Between the crank and the final worm of a table's tilt drive we need a 5:1 reduction. The crank's worm exists: hardened and polished steel, right-handed, four starts, normal module 1.75, 28 mm pitch diameter, 22.7 mm lead, flanks at 20° in the axial section. Design the wheel it drives.

Lengths run along the wheel's shaft, from the point where the crank's axis crosses 32.6 mm above it at right angles. The shaft is 14.98 mm in diameter, with a 5 mm cross-hole 15 mm behind that point. The housing has a hole in line with it, through which a pin can be punched out.

The chamber gives a clear radius of 22 mm, from 16 mm ahead to 24 mm behind.

A hand's full force is 12 N·m at the crank, so the wheel sees at most 12 × 5 = 60 N·m, before friction. It moves slowly, in grease, and in both directions. Forty a year will do.

Four starts and a 5:1 ratio mean 20 teeth. The wheel is CuAl10, because bronze slides well on the polished steel worm and is strong enough for a small, heavily loaded gear. It is turned from bar.

The teeth are milled on five axes to the form that the worm itself generates, so the two touch along lines across the 16 mm face. At 18.6 mm radius they carry up to 60 / 0.0186 = 3.2 kN. The rim is 41.7 mm across, which leaves 1.1 mm to the chamber's wall, and is slightly hollowed round the worm.

A 28 mm hub runs on to 22 mm behind the middle. It carries the cross pin clear of the teeth, which end at 8 mm. The hub's wall is 6.5 mm thick, so the 5 mm pin presses on each side with 60 / 0.0215 = 2.8 kN, or 2.8 kN / 32.5 mm² = 86 N/mm².

The part in CadQuery (millimetres):

```python
"""Intermediate wheel. First stage, throated, and pinned to the tilt worm."""

import math
import cadquery as cq


def lead_angle(module, worm_d, starts=1):
    return math.degrees(math.asin(module * starts / worm_d))


def pitch_radius(module, teeth, helix):
    return module * teeth / 2 / math.cos(math.radians(helix))


GEAR_PIN_D = 5
WHEEL_RIM, WHEEL_ROOT = 1.3, 1.4  # a worm wheel beside its throat, and its root, in modules from the worm's pitch line
STAGE_M = 1.75
STAGE_TEETH = 20
STAGE_STARTS = 4
STAGE_W = 16
STAGE_SHIFT = 0.3
CRANK_WORM_D = 28
STAGE_HUB_D, STAGE_HUB_END, STAGE_PIN_AT = 28, 22, 15
STAGE_BACKLASH = 0.2
STAGE_HELIX = lead_angle(STAGE_M, CRANK_WORM_D, STAGE_STARTS)
STAGE_R = pitch_radius(STAGE_M, STAGE_TEETH, STAGE_HELIX) + STAGE_SHIFT * STAGE_M
ROLLER_BORE = 15


def worm_lead(module, d, starts=1):
    return math.pi * d * math.tan(math.radians(lead_angle(module, d, starts)))


def throat(module, r, worm_d):
    """The ring that hollows a wheel's rim round its worm, whose pitch line lies at radius r."""
    return (
        cq.Workplane("XZ")
        .moveTo(r + worm_d / 2, 0)
        .circle(worm_d / 2 - module)
        .revolve(360, (0, 0), (0, 1))
    )


def wheel_teeth(module, teeth, width, r, worm_d, backlash, starts=1):
    """The gaps that the worm generates, so that the two touch along lines; a tooth stands on +x."""
    lead, slope = worm_lead(module, worm_d, starts), math.tan(math.radians(20))
    centres, pitch, twist, out_r = r + worm_d / 2, lead / starts, lead / math.tau, r + (WHEEL_RIM + 0.5) * module
    rolling_r = teeth * pitch / math.tau

    def sunk(depth, level):
        return centres - math.sqrt((worm_d / 2 + depth * module) ** 2 - level**2)

    def lean(x, level, side):
        """At each level the worm's section is a rack; this is the slope of its flank."""
        worm_r = math.hypot(centres - x, level)
        return slope * (centres - x) / worm_r + side * twist * level / worm_r**2

    def touch(x, level, side):
        along = side * (pitch / 4 + backlash / 2 - (math.hypot(centres - x, level) - worm_d / 2) * slope) + twist * math.atan2(level, centres - x)
        y = side * (rolling_r - x) / lean(x, level, side)
        a = (along - y) / rolling_r
        return (x * math.cos(a) - y * math.sin(a), x * math.sin(a) + y * math.cos(a))

    def flank(level, side):
        foot, tip_lean = sunk(WHEEL_ROOT - 0.05, level), lean(out_r - module, level, side)
        top = (rolling_r + tip_lean * math.sqrt((1 + tip_lean**2) * out_r**2 - rolling_r**2)) / (1 + tip_lean**2)
        return [touch(foot + (top - foot) * k / 3, level, side) for k in range(4)]

    def gap_section(level):
        left, right = flank(level, -1), flank(level, 1)
        middle = math.atan2(left[0][1] + right[0][1], left[0][0] + right[0][0])
        root = sunk(WHEEL_ROOT, level)
        return (
            cq.Workplane("XY", origin=(0, 0, level))
            .spline(left, parameters=[0, 1, 2, 3])
            .lineTo(*right[-1])
            .spline(right[::-1], parameters=[0, 1, 2, 3])
            .threePointArc((root * math.cos(middle), root * math.sin(middle)), left[0])
            .close()
            .val()
        )

    end = (width + 1) / 2
    gap = cq.Solid.makeLoft([gap_section(k * end / 3) for k in range(-3, 4)])
    return [gap.rotate((0, 0, 0), (0, 0, 1), 360 * (k + 0.5) / teeth) for k in range(teeth)]


def intermediate_blank():
    hub = cq.Workplane("XY").circle(STAGE_HUB_D / 2).extrude(STAGE_HUB_END).faces(">Z").chamfer(0.5)
    return (
        cq.Workplane("XY")
        .cylinder(STAGE_W, STAGE_R + WHEEL_RIM * STAGE_M)
        .cut(throat(STAGE_M, STAGE_R, CRANK_WORM_D))
        .union(hub)
        .faces(">Z")
        .workplane()
        .hole(ROLLER_BORE)
    )


gaps = wheel_teeth(STAGE_M, STAGE_TEETH, STAGE_W, STAGE_R, CRANK_WORM_D, STAGE_BACKLASH, STAGE_STARTS)
pin_hole = (
    cq.Workplane("XZ", origin=(0, 0, STAGE_PIN_AT))
    .circle(GEAR_PIN_D / 2)
    .extrude(STAGE_HUB_D / 2 + 1, both=True)
)

wheel = cq.Workplane(obj=intermediate_blank().val().cut(*gaps)).cut(pin_hole)

result = wheel
```
